At the core of a laser welding head, this part (400 a year) holds two scanner motors and a fixed mirror that steer a 1.5 kW beam, with water at 4 bar to cool them. Take the beam's entry in the top face as datum, x away from the robot. The robot's mount lies at x −29, with M6 screws at y −46, −22 and 2, 69 mm down, and 5 mm dowels at y −54 and 10, 57 mm down. The beam leaves downward at x 19, y −38 into a lens block, seated 78 mm down on M4 screws at x −2 and 38, y −56 and −20. A collimator housing on top has M4 screws at x 27, y −12 and 16. All three mirrors have 20 mm barrels; the scanners' mirrors sit 24 mm inside their flanges, the fixed one 16 mm. A side shield bolts on at x 63, with M4 screws at y −20 and 16, 10 and 70 mm down, and an electronics plate at y −70, with M4 screws at x −19 and −1, 20 and 62 mm down. Filler wire passes down through this part at x 51, y −58, between M5 fittings in its top and bottom.

Three mirrors must keep their places relative to each other, so they all sit in one block, 92 by 94 by 78 mm. I mill it from 6061, which also carries heat to the water. A casting might leak through its pores.

The beam turns in one plane, 54 mm below the top. The first scanner enters from the side, with its seat 24 mm from the entry beam. The second comes from below, since 78 − 54 is again 24 mm. The fixed mirror enters opposite the mount, in a pocket that brings its flange to 16 mm from the exit beam. The 13 mm bores between mirrors are drilled from outside and plugged.

Water runs 28 mm above the beam, through two 4.2 mm drillings joined by a third, whose mouth is plugged. One dowel hole is round and the other a short slot, so the pins needn't match in pitch. Every thread is reached square to a face.

The model, in FreeCAD:

```python
"""Head body. The beam enters the top face, the brief's datum, at (113, 6, -52); z points up."""

import FreeCAD as App
import Part
from FreeCAD import Vector

WAY = {"+X": (1, 0, 0), "-X": (-1, 0, 0), "+Y": (0, 1, 0), "-Y": (0, -1, 0), "+Z": (0, 0, 1), "-Z": (0, 0, -1)}
PITCH = {3: 0.5, 4: 0.7, 5: 0.8, 6: 1, 8: 1.25, 10: 1.5, 12: 1.75}
CORE = {3: 2.5, 4: 3.3, 5: 4.2, 6: 5, 8: 6.8, 10: 8.5, 12: 10.2}  # tap drills
LEAD_IN = 0.5
SLIP = 0.03
POINT = 0.6  # height of a drill's point, in radii


def grid(us, vs):
    return [(u, v) for u in us for v in vs]


def moved(points, by):
    return [(p[0] + by[0], p[1] + by[1]) for p in points]


def spot(side, level, point):
    u, v = point
    return Vector(*{"X": (level, u, v), "Y": (u, level, v), "Z": (u, v, level)}[side[-1]])


def facing(side, level, point):
    """A place whose z looks out of that side, and whose x runs along the side's first coordinate."""
    out = Vector(*WAY[side])
    along = spot(side, 0, (1, 0))
    return App.Placement(spot(side, level, point), App.Rotation(along, out.cross(along), out, "ZXY"))


LASER_AT = (15, 16)  # the head's origin, from the axis of the robot's flange; the mount's holes are given from that axis
BODY_LEFT, BODY_RIGHT, BODY_NEAR, BODY_FAR, BODY_LOW, BODY_TOP = 84, 176, -64, 30, -130, -52
BODY_CORNER = 2
MOUNT_HOLES = grid((-24, 0, 24), (-121,))
MOUNT_SCREWS = moved(MOUNT_HOLES, (-LASER_AT[1], 0))
MOUNT_PINS, MOUNT_PIN = grid((-32, 32), (-109,)), (5, 16)  # two dowels, pressed into the mount, locate the head: one in a hole, one in a slot that points at it
BODY_PINS, BODY_PIN_D, BODY_PIN_SLIDE = moved(MOUNT_PINS, (-LASER_AT[1], 0)), MOUNT_PIN[0] + SLIP, 1
BEAM_IN = (113, 6)
BEAM_OUT = (132, -32)
BEAM_LEVEL = -106
OPTIC_BORE = 20
GALVO_REACH = 24
GALVO_AT = [(BEAM_IN[0], BEAM_LEVEL), (BEAM_OUT[0], BEAM_IN[1])]
GALVO_SCREWS = [(-16, 0), (16, 0)]
CROSS_BORE, BEAM_PLUG, BEAM_PLUG_SEAT = 13, 14, 5  # between the mirrors; each bore is plugged where the drill went in
MIRROR_REACH = 16
MIRROR_LONG = 28
MIRROR_FLANGE, MIRROR_CORNER, MIRROR_GAP = (22, 38), 6, 0.5
MIRROR_THICK, MIRROR_HOLES, MIRROR_PIN_AT, MIRROR_PIN = 2.5, [(0, -15), (0, 15)], (7, 14), (3, 8)
MIRROR_AT, MIRROR_FLOOR = (BEAM_OUT[1], BEAM_LEVEL), BEAM_OUT[0] + MIRROR_REACH
COLLIMATOR_SCREWS = grid((140,), (-6, 22))
BLOCK_SCREWS = grid((111, 151), (-50, -14))
WIRE_AT = (164, -52)
BODY_WATER, BODY_WATER_TURN = grid((130, 156), (-78,)), -22  # two drillings over the mirrors, and the plugged one that joins them
SPARE_HOLES = grid((170,), (-58, -124))  # for a cross-jet; screws blank them
SHIELD_SCREWS = grid((-14, 22), (-122, -62))
DRIVER_SCREWS = grid((94, 112), (-72, -114))
# kind, side, level, points, diameter, depth
BODY_CUTS = [
    ("drill", "+Z", BODY_TOP, [BEAM_IN], OPTIC_BORE, BODY_TOP - BEAM_LEVEL),
    ("tap", "+Z", BODY_TOP, COLLIMATOR_SCREWS, 4, 10),
    ("tap", "+Z", BODY_TOP, [WIRE_AT], 5, 6),
    ("drill", "+Z", BODY_TOP, [WIRE_AT], CORE[5], 42),
    ("bore", "-Z", BODY_LOW, [GALVO_AT[1]], OPTIC_BORE, GALVO_REACH + 10),
    ("drill", "-Z", BODY_LOW, [BEAM_OUT], 16, GALVO_REACH - 4),
    ("tap", "-Z", BODY_LOW, BLOCK_SCREWS, 4, 10),
    ("tap", "-Z", BODY_LOW, moved(GALVO_SCREWS, GALVO_AT[1]), 3, 7),
    ("tap", "-Z", BODY_LOW, [WIRE_AT], 5, 6),
    ("drill", "-Z", BODY_LOW, [WIRE_AT], CORE[5], 42),
    ("bore", "+Y", BODY_FAR, [GALVO_AT[0]], OPTIC_BORE, GALVO_REACH + 10),
    ("tap", "+Y", BODY_FAR, moved(GALVO_SCREWS, GALVO_AT[0]), 3, 7),
    ("tap", "+Y", BODY_FAR, BODY_WATER, 5, 6),
    ("drill", "+Y", BODY_FAR, BODY_WATER, CORE[5], BODY_FAR - BODY_WATER_TURN + 3),
    ("drill", "-Y", BODY_NEAR, [(BEAM_OUT[0], BEAM_LEVEL)], CROSS_BORE, BEAM_IN[1] - BODY_NEAR - 4),
    ("bore", "-Y", BODY_NEAR, [(BEAM_OUT[0], BEAM_LEVEL)], BEAM_PLUG, BEAM_PLUG_SEAT),
    ("tap", "-Y", BODY_NEAR, DRIVER_SCREWS, 4, 10),
    ("tap", "-Y", BODY_NEAR, SPARE_HOLES, 3, 7),
    ("drill", "+X", BODY_RIGHT, [(BEAM_IN[1], BEAM_LEVEL)], CROSS_BORE, BODY_RIGHT - BEAM_IN[0] - 4),
    ("bore", "+X", MIRROR_FLOOR, [MIRROR_AT], OPTIC_BORE, MIRROR_LONG + 0.5),
    ("tap", "+X", MIRROR_FLOOR, moved(MIRROR_HOLES, MIRROR_AT), 3, 6.5),
    ("ream", "+X", MIRROR_FLOOR, moved([MIRROR_PIN_AT], MIRROR_AT), MIRROR_PIN[0], MIRROR_PIN[1] - MIRROR_THICK),
    ("tap", "+X", BODY_RIGHT, [(BODY_WATER_TURN, BODY_WATER[0][1])], 5, 7),
    ("drill", "+X", BODY_RIGHT, [(BODY_WATER_TURN, BODY_WATER[0][1])], CORE[5], BODY_RIGHT - BODY_WATER[0][0] + 1),
    ("bore", "+X", BODY_RIGHT, [(BEAM_IN[1], BEAM_LEVEL)], BEAM_PLUG, BEAM_PLUG_SEAT),
    ("tap", "+X", BODY_RIGHT, SHIELD_SCREWS, 4, 9),
    ("tap", "-X", BODY_LEFT, MOUNT_SCREWS, 6, 11),
    ("ream", "-X", BODY_LEFT, BODY_PINS[:1], BODY_PIN_D, MOUNT_PIN[1] / 2 + 1),
]


def hole_section(kind, d, depth):
    r, low = d / 2, -depth
    if kind == "tap":
        core, end = CORE[d] / 2, low - 2 * PITCH[d]
        return [(0, 0), (r, 0), (r, low), (core, low), (core, end), (0, end - POINT * core)]
    if kind == "bore":
        return [(0, 0), (r + LEAD_IN, 0), (r, -LEAD_IN), (r, low), (0, low)]
    end = low - (1 if kind == "ream" else 0)
    return [(0, 0), (r, 0), (r, end), (0, end - POINT * r)]


def cutters(kind, side, level, points, d, depth):
    """The metal that one cut takes away."""
    section = [Vector(x, 0, z) for x, z in hole_section(kind, d, depth)]
    face = Part.Face(Part.makePolygon(section + section[:1]))
    hole = face.revolve(Vector(0, 0, 0), Vector(0, 0, 1), 360)
    return [hole.transformed(facing(side, level, p).toMatrix()) for p in points]


def mirror_pocket():
    wide, tall = (size + 2 * MIRROR_GAP for size in MIRROR_FLANGE)
    corner = Vector(MIRROR_FLOOR, MIRROR_AT[0] - wide / 2, MIRROR_AT[1] - tall / 2)
    box = Part.makeBox(BODY_RIGHT - MIRROR_FLOOR, wide, tall, corner)
    return box.makeFillet(MIRROR_CORNER + MIRROR_GAP, [e for e in box.Edges if e.BoundBox.XLength > 1])


def pin_slot():
    x, r = BODY_LEFT, BODY_PIN_D / 2
    y, z = BODY_PINS[1]
    y0, y1 = y - BODY_PIN_SLIDE, y + BODY_PIN_SLIDE
    outline = [
        Part.LineSegment(Vector(x, y0, z - r), Vector(x, y1, z - r)),
        Part.Arc(Vector(x, y1, z - r), Vector(x, y1 + r, z), Vector(x, y1, z + r)),
        Part.LineSegment(Vector(x, y1, z + r), Vector(x, y0, z + r)),
        Part.Arc(Vector(x, y0, z + r), Vector(x, y0 - r, z), Vector(x, y0, z - r)),
    ]
    face = Part.Face(Part.Wire([piece.toShape() for piece in outline]))
    return face.extrude(Vector(MOUNT_PIN[1] / 2 + 1, 0, 0))


block = Part.makeBox(BODY_RIGHT - BODY_LEFT, BODY_FAR - BODY_NEAR, BODY_TOP - BODY_LOW, Vector(BODY_LEFT, BODY_NEAR, BODY_LOW))
piece = block.makeFillet(BODY_CORNER, [e for e in block.Edges if e.BoundBox.ZLength > 1])

# Pockets first, then the holes.
piece = piece.cut(mirror_pocket()).cut(pin_slot())
for kinds in (("bore",), ("drill", "ream"), ("tap",)):
    solids = [solid for cut in BODY_CUTS if cut[0] in kinds for solid in cutters(*cut)]
    piece = piece.cut(solids).removeSplitter()

result = piece
Part.show(result)
```
